A treatment table stands on a single lifting column. This part joins the column's foot to the wheeled base frame. The datum is the column's axis, at the level of the frame's underside.

- The column's foot is 160 mm square and stands at datum level. It has four M10 threads, 22 mm deep, on a 110 mm square, open downward.
- Two steel cross tubes, 50 mm wide and 456 mm long, run past the column. Their centre lines are 110 mm either side of the axis and their undersides are at datum level.
- The column is released from below and lifted out upward; this part stays with the frame.
- Load: 3.7 kN downward, with a tilting moment of 1,500 N m toward one cross tube.
- Dry indoor use, 360 a year.

The column's foot and the tubes' undersides share one level, so a flat plate below both joins them without a step. It is laser-cut from 10 mm S235, welded to the tubes and powder-coated with the frame.

At 240 mm long it covers 35 mm of each tube and leaves 15 mm of the underside free for a fillet weld. It is 220 mm wide. With the weld lines 240 mm apart, the loaded side carries 1,500 / 0.24 + 3,700 / 2 = 8.1 kN. The column's edge lies 40 mm inside the weld, which gives 324 N m on 3,667 mm³, or 88 MPa. S235 is enough.

Four 11 mm holes pass the M10 screws from below. A 30 mm screw reaches 20 mm into the 22 mm threads. The plate also has a 90 mm central hole and 10 mm corner radii.

The part in CadQuery (millimetres):

```python
"""Column plate. Its origin is on the column's axis, on the plate's underside, 10 mm below the datum."""

import cadquery as cq

SIDES = (-1, 1)
HEAVY = 10
CLEAR = {3: 3.4, 4: 4.5, 5: 5.5, 6: 6.6, 8: 9, 10: 11, 12: 13.5}  # clearance holes, ISO 273 medium
COLUMN = 160
COLUMN_BOLTS = [(a * 55, b * 55) for a in SIDES for b in SIDES]
BEARER_X = 110  # either side of the column

plate = (
    cq.Workplane("XY")
    .rect(2 * BEARER_X + 20, COLUMN + 60)
    .extrude(HEAVY)
    .edges("|Z")
    .fillet(10)
    .cut(cq.Workplane("XY").pushPoints(COLUMN_BOLTS).circle(CLEAR[10] / 2).extrude(HEAVY))
    .cut(cq.Workplane("XY").circle(90 / 2).extrude(HEAVY))
)

result = plate
```
